- The surface that a driver steps on to board a motion simulator.
- It is carried by two upright gussets, each 4 mm thick, on the housing wall. Measured along the wall from the first gusset, the second stands 195 mm further on.
- The gusset tops are level, 337 mm above the floor, and run from 12 to 106 mm out from the wall.
- The wall is painted sheet, so the tread may not touch it.
- Load: 1,200 N from one foot, anywhere on the surface, including its ends.
- People pass close by, and shins will meet the outer corners.
- Indoors, with wet shoes at times. 120 a year.

One foot may land between the gussets or on an end, so I check both. The tread is a plain 8 mm S235 plate, 268 × 118 mm, laser-cut and welded on top of the gussets.

Between gussets the clear span is 191 mm: 1,200 × 191 / 4 = 57 N m, which gives 45 MPa over the full width. The longer end overhangs by 56 mm: 67 N m and 53 MPa. Both are far below the 235 MPa yield, so the plate needs no folded rim or rib.

The inner edge stands 2 mm off the wall, so the cover's paint stays whole. The outer corners have a 35 mm radius for shins; the inner ones have 4 mm.

The plate is powder-coated with its brackets. It has no grip pattern, and smooth powder coat alone is slippery under wet shoes and not safe to step on. So self-adhesive anti-slip grit tape goes on top, on the cured and degreased coat: 250 × 100 mm with the outer corners rounded to 26 mm, which leaves a 9 mm border. The tape's hold under wet shoes has to be tried.

The part in build123d (millimetres):

```python
"""Step tread.

Origin: the middle of the inner edge, underneath; it lies 2 mm off the wall, level with the gusset tops.
x points away from the wall. The first gusset stands at y = -121 to -117, the second at y = 74 to 78.
After coating, anti-slip grit tape is stuck on top, 9 mm in from every edge; it is not drawn.
"""

from build123d import *

STEP_L = 268
STEP_DEPTH = 118
STEP_T = 8
STEP_CORNER = 35


def outline(*corners):
    """A polygon; a corner with a third figure is rounded to that radius."""
    with BuildSketch() as sketch:
        with BuildLine():
            Polyline(*[c[:2] for c in corners], close=True)
        make_face()
        for x, y, radius in [c for c in corners if len(c) == 3]:
            fillet(sketch.vertices().sort_by_distance((x, y, 0))[0], radius)
    return sketch.sketch


Z = (0, 0, 1)

with BuildPart() as tread:
    extrude(outline((0, -STEP_L / 2, 4), (STEP_DEPTH, -STEP_L / 2, STEP_CORNER), (STEP_DEPTH, STEP_L / 2, STEP_CORNER), (0, STEP_L / 2, 4)), amount=STEP_T, dir=Z)

result = tread.part
```
